- Gives a driven wheel of a 220 g racing robot its grip on a smooth, dry vinyl floor.
- Hub, measured from its inner end face: 17 mm diameter, 44 mm long, with grooves 3 mm wide and 0.5 mm deep centred at 12, 24 and 36 mm.
- An M3 set screw sits radially in the hub at 4.5 mm. A 1.5 mm hexagon key must reach it with the tyre on.
- The axle runs 11 mm above the floor.
- Load 0.8 N down, and as much again in traction or braking. Speed up to 3,600 rpm.
- The floor has joints up to 1 mm high, which the wheel also meets sideways in bends.
- The tyre stays on the hub for life; the two are replaced together.
- 10 a year.

Silicone is soft enough to grip smooth vinyl at a load of only 0.8 N. The axle height fixes the outside at 22 mm, which puts 2.5 mm of rubber on the hub.

The tyre covers nearly the full hub: 43 mm, stopping 0.5 mm short of each end. That gives 39 mm of flat tread and spreads the load to 0.02 N per mm. Both ends are bevelled by 2 mm, so a floor joint met sideways finds a slope and not a square lip.

It is moulded directly on the primed hub. The silicone fills the three grooves and forms ribs inside, which stop it from walking along the hub, and the bond holds it in rotation. A sleeve stretched on afterwards would have only its own tension.

A 3.6 mm hole lets the key through to the set screw.

The model, in build123d:

```python
"""Tyre."""

from build123d import *

BOTTOM = (Align.CENTER, Align.CENTER, Align.MIN)
TYRE_D, TYRE_L, TYRE_BEVEL = 22, 43, 2
HUB_D = 17
HUB_L = 44
HUB_GROOVES, HUB_GROOVE_W, HUB_GROOVE_DEPTH = (12, 24, 36), 3, 0.5  # they key the silicone
SET_SCREW_Z = 4.5
KEY_HOLE_D = 3.6


def hub_blank():
    """The hub's outside, with the grooves that the tyre is cast into."""
    with BuildPart() as blank:
        Cylinder(HUB_D / 2, HUB_L, align=BOTTOM)
        with BuildSketch(Plane.XZ):
            with Locations(*[(HUB_D / 2, z) for z in HUB_GROOVES]):
                Rectangle(2 * HUB_GROOVE_DEPTH, HUB_GROOVE_W)
        revolve(axis=Axis.Z, mode=Mode.SUBTRACT)
    return blank.part


def tyre_outside():
    with BuildPart() as outside:
        with Locations((0, 0, HUB_L / 2)):
            Cylinder(TYRE_D / 2, TYRE_L)
        chamfer(outside.edges().filter_by(GeomType.CIRCLE), TYRE_BEVEL)
        with Locations(Plane.YZ * Pos(0, SET_SCREW_Z)):
            Cylinder(KEY_HOLE_D / 2, TYRE_D, align=BOTTOM, mode=Mode.SUBTRACT)
    return outside.part


with BuildPart() as tyre:
    add(tyre_outside())
    add(hub_blank(), mode=Mode.SUBTRACT)

result = tyre.part
```
